- Front wall of a small drawer's box; a separate decorative front and two pulls are clamped to it.
- Datum: the box's top edge and middle.
- Side walls: 6 thick, each with a rebate 6 wide at its front end. The rebates' floors are 295.6 apart.
- Base: 6 thick, passing underneath, its top 30.8 below the datum.
- Four M2.5 x 16 countersunk screws, heads 5.6 across, go forward through this part at x = ±92.5 and ±112.5, 20.4 below the datum.
- The pulls' feet start 7.2 in front of this part and are tapped 5.4 deep.
- A 1 mm lining is glued over the inside, so nothing may stand proud there.
- The loaded drawer weighs 1.5 kg; daily use. 5,000 a year.

MDF, 6 mm thick, matches the side walls and fills their rebates. The board is 295.6 x 30.8 mm, a plain rectangle that stands on the base and is glued at both ends and below. It is routed in one set-up, holes included.

The screws decide the rest. With heads flush, a 16 mm screw would reach only 2.8 mm into the pull, little more than its own diameter. I sink the heads by 1.8 mm, which gives 4.6 mm of thread and still stays short of the 5.4 mm hole's end.

So each 3 mm clearance hole opens into a 90 degree countersink, 9.2 mm wide at the surface. It is 3.1 mm deep and leaves 2.9 mm of board in front of it. The lining then runs flat over the sunk heads.

The part in FreeCAD (millimetres):

```python
"""Drawer inner front."""

import FreeCAD as App
import Part
from FreeCAD import Vector

WIDTH = 330
LIP = 46.5  # from the table to the top of the case's drawer opening
FOOT = (12, 3)
WALL, PANEL, DRAWER_WALL, DRAWER_BASE = 12, 4, 6, 6  # MDF
SKIN = 0.6
BOTTOM_Z = FOOT[1] + SKIN
INNER_W = WIDTH - 2 * (SKIN + WALL)
FRONT_Z, FRONT_TOP = 3, 46
PULL_X = 102.5
POST_X = 10
PULL_SINK = 1.8
PULL_HEAD, CLEARANCE = 5.6, 3
TAPE = 0.5
DRAWER_PLAY = 0.5
SIDE_PLAY = 1
DRAWER_REBATE = 3
DRAWER_WIDTH = INNER_W - 2 * (SIDE_PLAY + SKIN)
DRAWER_Z, PULL_Z = BOTTOM_Z + PANEL + TAPE, (FRONT_Z + FRONT_TOP) / 2
DRAWER_HEIGHT = LIP - TAPE - DRAWER_PLAY - SKIN - DRAWER_Z
END_LENGTH = DRAWER_WIDTH - 2 * (DRAWER_WALL - DRAWER_REBATE)
PULL_SCREWS = [x + dx for x in (-PULL_X, PULL_X) for dx in (-POST_X, POST_X)]


def make_drawer_back():
    height = DRAWER_HEIGHT - DRAWER_BASE
    return Part.makeBox(
        END_LENGTH, height, DRAWER_WALL, Vector(-END_LENGTH / 2, -height, 0)
    )


result = make_drawer_back()
y = PULL_Z - DRAWER_Z - DRAWER_HEIGHT
sink = PULL_HEAD / 2 + PULL_SINK  # radius and depth of the 90 degree countersink
for x in PULL_SCREWS:
    hole = Part.makeCylinder(CLEARANCE / 2, DRAWER_WALL, Vector(x, y, 0))
    head = Part.makeCone(0, sink, sink, Vector(x, y, DRAWER_WALL - sink))
    result = result.cut(hole).cut(head)

Part.show(result)
```
